Needed: the front closure of a robot joint, 1,200 a year. It presses on the split outer ring of a crossed roller bearing, 41 mm in diameter, and holds a shaft seal of 30 × 37 × 4 mm. Take the bearing's front face as zero, forwards positive. The bearing stands 1.5 mm proud of the housing's face, which has eight M1.6 threads on a 46.4 mm circle, at 35° and every 45° from there, and an O-ring of 1 mm cord round the bearing. The ring may be up to 0.12 mm under its width and must still be clamped. The closure passes through a fixed link's 50 mm bore. The output's face is at 8 mm, and the last 2.5 mm before it belong to the moving link. The bearing is tilted by up to 13 N m. Grease lies inside, a dry room outside.

The screws must pull on the bearing, not on the housing. So the ring's skirt ends 0.2 mm short of the housing, more than the 0.12 mm that the bearing may lack. A 41.03 mm recess, 1.3 mm deep, centres the piece on the proud bearing, and the skirt still squeezes the O-ring.

The seal sits in a 37 mm bore against a shoulder at 0.7 mm, so it can't touch the turning inner ring. The front ends at 5 mm, clear of the moving link, and the outside is 49.8 mm for the link's bore.

Small heads fit only in notches, 3.5 mm wide and open to the rim, with 2.4 mm of metal under them. The tilt loads the worst screw with 4 × 13 / (8 × 0.0464) = 140 N, which an M1.6 screw bears easily.

It is turned from 7075-T6 tube, notched, drilled, tumbled and anodised. The strong grade suits the small, highly pressed seats.

The part in build123d (millimetres):

```python
"""Retainer A. Bears on the output bearing's split outer ring alone, so that its screws draw that shut; carries the lip seal.

z = 0 is the skirt's rear end, 1.3 mm behind the bearing's front face, and z runs forwards. Angles run clockwise as seen from the front.
"""

import math
from collections import namedtuple
from build123d import *

Bolts = namedtuple("Bolts", "thread length circle angles")  # screws or pins, or their holes of that depth
Ring = namedtuple("Ring", "bore od width")
Fins = namedtuple("Fins", "count first pitch width depth")
Window = namedtuple("Window", "angle width top inner")  # open toward the seam; it begins at z = top and radius = inner
Socket = namedtuple("Socket", "width top bottom face tail places")  # places: (angle, sideways offset)
Thread = namedtuple("Thread", "pitch drill clear head key")


def even(count, first=0):
    return tuple(first + k * 360 / count for k in range(count))


THREADS = {
    1.6: Thread(0.35, 1.25, 1.8, 3, 1.5),
    2: Thread(0.4, 1.6, 2.2, 3.8, 1.5),
    2.5: Thread(0.45, 2.05, 2.7, 4.5, 2),
    3: Thread(0.5, 2.5, 3.2, 5.5, 2.5),
    4: Thread(0.7, 3.3, 4.3, 7, 3),
    5: Thread(0.8, 4.2, 5.3, 8.5, 4),
}
SIZES = dict(
    # Outside
    place=((0, 12.5), (92.2, 11), (196, 4.5), (322.9, -0.5)),  # x of the axis, y of the rear face
    diameter=(60, 70, 84, 110),
    length=(52, 57, 67, 79),
    bore=(6, 8, 10, 11),
    seam=(6.5, 11.5, 12, 16),  # cover to housing
    front_seam=(48, 41.5, 57, 72.5),  # housing to gear housing
    fins=(Fins(4, 12, 2.75, 1.1, 0.8), Fins(5, 17, 4.5, 2.5, 1.2), None, Fins(6, 31.5, 4.4, 2, 1.5)),
    cover_screws=(Bolts(1.6, 8, 55.2, even(4, 24.5)), Bolts(1.6, 12, 65, even(4, 40)),
                  Bolts(2, 14, 79.6, even(4, 60)), Bolts(2.5, 18, 104.8, even(12, 15))),
    cover_sink=(1.7, 2.4, 2.2, 2.7),  # depth of the cover screws' seats
    scalloped=(False, False, True, True),  # these seats are open to the rim
    front_screws=(Bolts(2, 5, 55, even(4, 80)), Bolts(2, 12, 65.6, even(4, 64)),
                  Bolts(2, 10, 79.6, even(16, 11.25)), Bolts(3, 8, 104.4, even(12, 15))),
    front_notch=(2.2, 7, 4, 4),  # depth of the notches that they sit in
    front_notch_width=(4.3, 5, 5, 6),
    # The windows and sockets on the far side of B and D pass power and bus on
    windows=((Window(3, 10, 0, 19.6), Window(183, 10, 0, 19.6), Window(-15.5, 9.5, 1.5, 22)),
             (Window(0, 11, 1.5, 27), Window(180, 11, 1.5, 27)),
             (Window(3.5, 21.5, 2.5, 32),),
             (Window(1.5, 13, 7, 45), Window(181.5, 13, 7, 45), Window(60, 17, 9, 45), Window(90, 12, 9, 45))),
    power_socket=(Socket(9.2, 0.1, 5.2, 29.4, 4.5, ((3, 0), (183, 0))),
                  Socket(10, 2, 9.2, 34.3, 5, ((0, 0), (180, 0))),
                  Socket(9.4, 3, 8.6, 40.5, 6, ((3.5, 5.2), (3.5, -5.2))),
                  Socket(10, 7.3, 14.8, 54.3, 5, ((1.5, 0), (181.5, 0)))),
    service_socket=(Socket(4.6, 2, 5.2, 29.2, 2.4, ((-15.5, 0),)), None, None, Socket(10, 9.3, 14.5, 52, 4, ((90, 0),))),
    signal_socket=(None, None, None, Socket(15, 9.3, 14.5, 51.5, 4, ((60, 0),))),
    # Cover, board and carrier
    cover_plate=(1.5, 1.5, 2, 2),
    cavity=(50, 60, 73, 98),
    board_z=(5.2, 5.2, 6, 10.5),
    mosfet=((3.3, 3.3), (3.3, 3.3), (3.3, 3.3), (5, 6)),
    mosfet_pitch=(4.3, 4.3, 4.3, 6.5),
    mosfet_row=(16.4, 20.5, 25, 36.5),  # below the axis
    standoff=((2, 5, 4), (2, 5, 4), (2.5, 6, 5), (2.5, 6, 5)),  # thread, stud, across flats
    carrier_flange=(1.2, 1.2, 1.5, 1.5),
    carrier_pilot=(1.3, 1.3, 1.5, 1.5),
    # Encoders
    code_pole=(1.28, 1.28, 1.5, 1.5),  # pole width of the output ring's master track
    inner_code=(Ring(16, 28.6, 1), Ring(16, 28.6, 1), Ring(20.5, 33.5, 1), Ring(20.5, 33.5, 1)),
    outer_code=(Ring(32, 37, 1), Ring(38, 44, 1), Ring(42, 48, 1), Ring(42, 48, 1)),
    # Brake
    brake_od=(36, 44, 52, 64),
    brake_length=(6.5, 7.5, 9, 12),
    brake_leaf=(0.8, 0.9, 1.2, 1.6),  # thickness of armature, disc and end plate
    brake_pole=(1.7, 1.2, 1.2, 3),  # the iron inside the coil
    brake_back=(1, 1, 1, 2),  # and behind it
    brake_screws=(Bolts(2, 4, 32, even(3, 30)), Bolts(2, 4, 39, even(3, 30)),
                  Bolts(2.5, 5, 46, even(3, 30)), Bolts(3, 6, 56, even(3, 30))),
    brake_sink=(1.3, 1.3, 1.8, 1.5),  # their heads stay clear of the rotor hub
    # Motor
    stator_od=(50, 60, 70, 98),
    stator_bore=(35, 43, 51, 74),
    stator_z=(22.4, 23.4, 26.2, 32),
    stack=(4, 6.5, 8, 12),
    end_winding=(3, 3, 3.5, 4),
    slots=(24, 18, 24, 24),
    poles=(22, 16, 22, 22),
    rotor_bore=(26, 33, 40, 66),
    wire=(1.2, 1.4, 1.6, 2),
    # Bearings and seals
    rear_bearing=(Ring(12, 18, 4), Ring(15, 21, 4), Ring(17, 23, 4), Ring(20, 27, 4)),  # 6701 to 6704
    front_bearing=(Ring(20, 27, 4), Ring(25, 32, 4), Ring(30, 37, 4), Ring(35, 44, 5)),  # 6704 to 6707
    tube_bearing=(Ring(8, 12, 3.5), Ring(10, 15, 4), Ring(12, 18, 4), Ring(15, 21, 4)),  # MR128, 6700 to 6702
    spring_strip=(0.3, 0.35, 0.35, 0.4),  # thickness of the wave spring behind the rear bearing
    spring_free=(0.95, 1, 1.15, 1.25),  # its free height
    preload=(23, 25, 25, 26),  # its force as fitted, N
    output_bearing=(Ring(25, 41, 8), Ring(30, 46, 8), Ring(30, 55, 10), Ring(50, 80, 13)),  # crossed rollers
    roller=(3, 3, 3.8, 4.9),
    output_seal=(Ring(30, 37, 4), Ring(35, 42, 4), Ring(40, 47, 4), Ring(60, 70, 5)),
    tube_seal=(Ring(8, 12, 3), Ring(10, 14, 3), Ring(12, 16, 3), Ring(15, 21, 3)),
    input_seal=(Ring(22, 28, 4), Ring(28, 35, 4), Ring(32, 42, 4), Ring(38, 48, 4)),
    plate=(3, 3, 3, 4),  # thickness of the bearing plate
    nut=(2.5, 2.5, 2.5, 3.5),  # of the output bearing's nut
    nut_od=(31, 36, 36, 58),
    nut_pitch=(0.5, 0.5, 0.5, 0.75),
    # Reducer, ordered with the maker's own hole patterns
    gear_size=(14, 20, 25, 32),  # pitch circle in tenths of an inch
    gear_bore=(50.4, 62, 76, 98.4),  # of the housing, round the reducer
    ratio=(101, 101, 101, 121),
    teeth_width=(4.5, 6, 7, 9),
    spline_flange=(3, 4, 5, 7),
    spline_collar=(38, 53.4, 66, 84),
    cup_length=(11, 14, 17, 22),
    cup_boss=(Ring(11, 23, 2), Ring(16, 30, 2.4), Ring(16, 32, 3), Ring(26, 48, 3)),
    clamp_ring=(1.21, 1.52, 1.52, 2.28),  # sheet thickness
    spline_screws=(Bolts(2, 10, 44, even(8)), Bolts(2, 10, 58, even(12, 4)), Bolts(2, 12, 71.4, even(16)), Bolts(3, 16, 90.5, even(12))),
    spline_pins=(Bolts(2.5, 6, 44, even(2, 22.5)), Bolts(2, 8, 58, even(2, 19)), Bolts(2.5, 10, 71.4, even(2, 11.25)), Bolts(3, 12, 90.5, even(4, 15))),
    cam_screws=(Bolts(2, 4, 16, even(4, 45)), Bolts(2, 6, 20, even(4, 45)), Bolts(2.5, 6, 24, even(4, 45)), Bolts(3, 8, 28, even(4, 45))),
    cup_screws=(Bolts(2.5, 6, 17, even(6, 30)), Bolts(3, 8, 23, even(8, 22.5)), Bolts(4, 10, 23, even(8, 22.5)), Bolts(4, 10, 40, even(12, 15))),
    # At 400 N/mm2 in shear these alone carry 33, 130, 130 and 400 N m
    cup_pins=(Bolts(2.5, 6, 17, even(2)), Bolts(3, 8, 23, even(4)), Bolts(3, 8, 23, even(4)), Bolts(4, 10, 40, even(4))),
    # Output side
    nose_od=(50, 56, 67, 94),  # the pilot for the fixed link
    retainer_screws=(Bolts(1.6, 5, 46.4, even(8, 35)), Bolts(2, 6, 52, even(8, 19)), Bolts(2.5, 8, 62, even(8, 22.5)), Bolts(3, 10, 87, even(12, 15))),
    mount_holes=(Bolts(2.5, 4, 55.5, even(8, 12.5)), Bolts(3, 6, 63, even(8, 41.5)), Bolts(3, 6, 75, even(16)), Bolts(4, 6.5, 103, even(24, 7.5))),
    recess=(12.2, 16.2, 16.2, 32),  # in the output face: it takes the tube's collar, and saves weight
    recess_depth=(1, 9, 9, 20),
    output_holes=(Bolts(3, 5, 19.5, even(6)), Bolts(3, 5, 24.5, even(8)), Bolts(4, 6, 24, even(8)), Bolts(5, 8, 41, even(12))),
    output_pins=(Bolts(3, 5, 19.5, even(2, 30)), Bolts(3, 5, 24.5, even(4, 22.5)), Bolts(3, 6, 24, even(4, 22.5)), Bolts(4, 7, 44, even(4, 15))),
    # Ratings in N m, rpm, A and kg
    rated=(6.8, 22, 38, 144),
    peak=(13, 45, 66, 220),
    rpm=(30, 30, 30, 25),
    payload=(3, 7, 12, 30),
    # The short cup sets' own: rated at 2000 rpm, limit for the average, limit for repeated peaks. The joint's rated torque stays under the second
    gear_torque=((5.4, 7.7, 19), (28, 34, 57), (47, 75, 110), (96, 151, 233)),
    motor_torque=(0.12, 0.32, 0.6, 1.8),  # times the ratio and 70 % gives the rated torque or more
    motor_amps=(1.7, 3.5, 6, 13),
    brake_torque=(0.13, 0.45, 0.66, 1.9),  # times the ratio gives the peak torque or more
    brake_watts=(3, 6, 6, 10),
)
EDGE = 0.3  # lead-in chamfer
BREAK = 0.15  # broken edge
SLIP = 0.03  # play of the seat on the output bearing, which is not bonded
JOURNAL_PLAY = 0.005  # of a ground one
PRESS = 0.01  # interference of a ball bearing's ring
CLAMP_GAP = 0.2  # stays open under the retainer, whose bearing is up to 0.12 under its width
NUT_GAP = 0.1  # between the bearing nut and the cup
PIN_SUNK = 0.6
AIR = 0.5  # least room between turning and standing faces
NOTCH_ROOM = 0.5  # notch over a screw's head
BOARD = 1.6
MOSFET_HEIGHT = 1
PAD_GAP = 1.5
STANDOFF = 6
STANDOFF_ANGLES = (38, 150, 210, 330)  # uneven: carrier and board fit one way only
COVER_PIN = (2, 6, 270)  # the dowel that keys the cover: diameter, length, angle
BOARD_SCREW = 5
OUTPUT_READER_ROOM, MOTOR_READER_ROOM = 1.2, 1.7  # board to code ring: a reader of 0.9 or 1.1 and its air gap
CODE_PAIRS, TRACK_PITCH = 32, 3.6  # of the output ring: pole pairs of the master track, and from there to the nonius track
HUB_PLATE = 0.8
HUB_SET = 0.2  # the tube hub can be set forward by so much
SPANNER_HOLE = 1.5  # for a pin spanner, in the rotor hub and the bearing nut
SET_SCREW = 2
CARRIER_LIP = 1.2
SPRING = 0.6  # the wave spring's fitted height; pressed flat on the carrier's lip, it is the rotor's rear stop
BRAKE_PLAY = 0.05  # each side of the disc, with the brake open
PLUG_FLANGE = (1.5, 0.8)
SOCKET_FLOOR = 1.5
LEAD_ROOM = 0.4
PEG = 2.4
PEG_SUNK = 2.5
POLE_SETBACK = 1.9
STATOR_GLUE = 0.05
ROTOR_WEB, ROTOR_STOP = 3, 0.7
PLATE_LIP = 0.8
REAR_COLLAR = 1
CAM_SETBACK, CAM_PILOT = 0.3, 1
BEARING_PROUD = 1.5  # the output bearing beyond its seat: it centres the retainer
SEAL_SHOULDER = 0.7
RETAINER_BEVEL = 3
FLANGE_PROUD = 3  # the pilot for the moving link


class Module:
    """One column of SIZES, and the stations and diameters that follow from it."""

    def __init__(self, letter):
        s = self
        s.letter = letter
        for name, values in SIZES.items():
            setattr(s, name, values["ABCD".index(letter)])

        # Cover and electronics
        s.land_z = s.board_z - MOSFET_HEIGHT - PAD_GAP
        s.land_edge = s.mosfet_row - s.mosfet[1] / 2 - 0.7
        s.pocket = s.cavity - 1
        s.rear_bore = s.cavity + 2
        s.board_od = s.cavity - 1
        s.board_front = s.board_z + BOARD
        s.pole_radius = s.board_od / 2 - s.power_socket.tail + POLE_SETBACK
        s.carrier_z = s.board_front + STANDOFF
        s.carrier_od = s.stator_od - 0.4
        s.plug_radius = s.stator_od / 2 - 3.7
        s.standoffs = Bolts(s.standoff[0], s.standoff[1], 2 * s.plug_radius, STANDOFF_ANGLES)
        s.board_screws = s.standoffs._replace(length=BOARD_SCREW)
        s.cover_pin = Bolts(*COVER_PIN[:2], (s.rear_bore + s.diameter) / 2, COVER_PIN[2:])
        s.cover_pin_proud = (1 - PIN_SUNK) * s.cover_pin.length
        s.plug_z = s.board_front + SOCKET_FLOOR

        # Tube and encoders
        s.tube = s.tube_bearing.bore
        s.tube_end = s.tube - 0.5
        s.tube_seat = s.tube + 1
        s.tube_collar = s.tube + 4
        s.tube_z = s.cover_plate + AIR
        s.hub_sleeve = s.tube_end + 2 * SET_SCREW
        s.board_bore = s.hub_sleeve + 2 * AIR
        s.inner_code_z = s.board_front + OUTPUT_READER_ROOM
        s.outer_code_z = s.board_front + MOTOR_READER_ROOM
        s.output_reader = CODE_PAIRS * s.code_pole / math.pi - TRACK_PITCH / 2  # radius
        s.motor_reader = (s.outer_code.bore + s.outer_code.od) / 4
        s.hub_front = s.inner_code_z + s.inner_code.width + HUB_PLATE
        s.tube_step_z = s.hub_front + HUB_SET
        s.shaft_z = s.tube_step_z + AIR
        s.hub_holes = Bolts(SPANNER_HOLE, 0, s.rear_bearing.bore + 9, even(2))

        # Carrier, rear bearing and brake
        s.ledge_z = s.carrier_z + s.carrier_flange
        s.ledge_bore = s.stator_od - 12
        s.plug_front = s.ledge_z + PLUG_FLANGE[1]
        s.spring_z = s.carrier_z + CARRIER_LIP
        s.rear_bearing_z = s.spring_z + SPRING
        s.rear_bearing_front = s.rear_bearing_z + s.rear_bearing.width
        s.rear_journal = s.rear_bearing.bore - JOURNAL_PLAY
        s.carrier_boss = s.rear_bearing.od + 3
        s.brake_z = s.ledge_z + s.carrier_pilot
        s.brake_front = s.brake_z + s.brake_length
        s.armature_z = s.brake_front - 3 * s.brake_leaf - 2 * BRAKE_PLAY
        s.brake_disc_z = s.armature_z + s.brake_leaf + BRAKE_PLAY
        s.brake_seat = s.rear_bearing.bore + 4
        s.brake_flats = s.rear_bearing.bore + 2

        # Motor and front bearing
        s.housing_bore = s.stator_od + STATOR_GLUE
        s.ledge_front = s.stator_z - s.end_winding - s.wire - LEAD_ROOM
        s.peg = Bolts(PEG, PEG_SUNK, 2 * s.plug_radius, (180 / s.slots,))
        s.stator_front = s.stator_z + s.stack
        s.web_z = s.stator_front - ROTOR_WEB
        s.web_front = s.stator_front + ROTOR_STOP
        s.front_bearing_z = s.web_front + AIR
        s.front_bearing_front = s.front_bearing_z + s.front_bearing.width
        s.front_journal = s.front_bearing.bore + PRESS
        s.input_seal_z = s.front_bearing_front + PLATE_LIP

        # Reducer
        s.pitch_circle = s.gear_size * 2.54
        s.spline_od = s.gear_bore - 0.4
        s.cam_z = s.input_seal_z + s.input_seal.width + AIR
        s.teeth_z = s.cam_z - CAM_SETBACK
        s.spline_z = s.teeth_z + REAR_COLLAR
        s.plate_z = s.spline_z - s.plate
        s.cam_front = s.teeth_z + s.teeth_width
        s.shaft_front = s.cam_z + CAM_PILOT
        s.tube_bearing_z = s.shaft_front - s.tube_bearing.width
        s.tube_seal_z = s.tube_bearing_z - EDGE - s.tube_seal.width
        s.gear_z = round(s.spline_z + s.spline_flange, 2)
        s.pin_depth = PIN_SUNK * s.spline_pins.length
        s.cup_front = round(s.teeth_z + s.cup_length, 2)
        s.clamp_z = s.cup_front - s.cup_boss.width - s.clamp_ring
        s.cup_pin_depth = s.cup_pins.length - s.cup_boss.width + 0.2

        # Output
        s.nut_z = s.cup_front + NUT_GAP
        s.output_bearing_z = s.nut_z + s.nut
        s.output_bearing_front = s.output_bearing_z + s.output_bearing.width
        s.output_journal = s.output_bearing.bore - JOURNAL_PLAY
        s.roller_circle = (s.output_bearing.bore + s.output_bearing.od) / 2 - 0.4
        s.nut_holes = Bolts(SPANNER_HOLE, 0, (s.nut_od + s.output_bearing.bore) / 2, even(4, 45))
        s.nose_z = round(s.output_bearing_front - BEARING_PROUD, 2)
        s.retainer_z = s.nose_z + CLAMP_GAP
        s.output_seal_z = s.output_bearing_front + SEAL_SHOULDER
        s.retainer_front = s.output_seal_z + s.output_seal.width + EDGE
        s.output_z = s.retainer_front + FLANGE_PROUD
        s.recess_z = s.output_z - s.recess_depth

        # The faces that the screws' heads bear on
        s.front_seat = s.length - s.front_notch
        s.brake_seat_z = s.carrier_z + s.brake_sink
        s.cam_seat = s.cam_front - s.cam_screws.thread
        s.retainer_seat = min(s.retainer_front - s.retainer_screws.thread - 0.2, s.nose_z + s.retainer_screws.length - 1.5 * s.retainer_screws.thread)


A, B, C, D = MODULES = [Module(letter) for letter in "ABCD"]
UP = (Align.CENTER, Align.CENTER, Align.MIN)


def spots(bolts):
    """x, y of each hole of a bolt circle."""
    return [(bolts.circle / 2 * math.cos(math.radians(a)), -bolts.circle / 2 * math.sin(math.radians(a))) for a in bolts.angles]


def outline(origin, *corners):
    """The closed half section (radius, z) through corners (diameter, station[, chamfer]), with z = 0 at that origin."""
    points = [(c[0] / 2, round(c[1] - origin, 4)) for c in corners]
    result = []
    for k, corner in enumerate(corners):
        r, z = points[k]
        if len(corner) == 2:
            result.append((r, z))
            continue
        for other in (points[k - 1], points[(k + 1) % len(points)]):
            share = corner[2] / math.dist(other, (r, z))
            result.append((r + (other[0] - r) * share, z + (other[1] - z) * share))
    return result


def half_section(points):
    with BuildSketch(Plane.XZ) as sketch:
        with BuildLine():
            Polyline(*points, close=True)
        make_face()
    return sketch.sketch


def bore_holes(bolts, diameter, z0, z1):
    with Locations(*[(x, y, min(z0, z1)) for x, y in spots(bolts)]):
        Cylinder(diameter / 2, abs(z1 - z0), align=UP, mode=Mode.SUBTRACT)


def clearance_holes(bolts, z0, z1):
    bore_holes(bolts, THREADS[bolts.thread].clear, z0, z1)


def notch_width(bolts):
    return THREADS[bolts.thread].head + NOTCH_ROOM


def radial_slots(angles, inner, outer, width, corner, z):
    """Slots from radius inner to outer with round corners, as a sketch at z."""
    with BuildSketch(Plane.XY.offset(z)) as sketch:
        with Locations(*[Rot(0, 0, -a) * Pos((inner + outer) / 2, 0) for a in angles]):
            if corner < width / 2:
                RectangleRounded(outer - inner, width, corner)
            else:
                SlotOverall(outer - inner, width)
    return sketch.sketch


def screw_notches(bolts, z, width=None):
    """Seats for the heads, open to the rim."""
    width = width or notch_width(bolts)
    return radial_slots(bolts.angles, (bolts.circle - width) / 2, bolts.circle / 2 + 2 * width, width, width / 2, z)


def retainer_outline(s):
    seal, seat, floor = s.output_seal.od, s.output_bearing.od + SLIP, s.output_bearing_front
    return outline(s.retainer_z, (seat, s.retainer_z, EDGE), (s.nose_od - 0.2, s.retainer_z, BREAK), (s.nose_od - 0.2, s.retainer_front, RETAINER_BEVEL),
                   (seal, s.retainer_front, EDGE), (seal, s.output_seal_z), (seal - 2, s.output_seal_z),
                   (seal - 2, floor), (seat, floor))


s = A

with BuildPart() as retainer:
    revolve(half_section(retainer_outline(s)), Axis.Z)
    extrude(screw_notches(s.retainer_screws, s.retainer_seat - s.retainer_z), s.retainer_front - s.retainer_seat, mode=Mode.SUBTRACT)
    clearance_holes(s.retainer_screws, 0, s.retainer_seat - s.retainer_z)

result = retainer.part
```
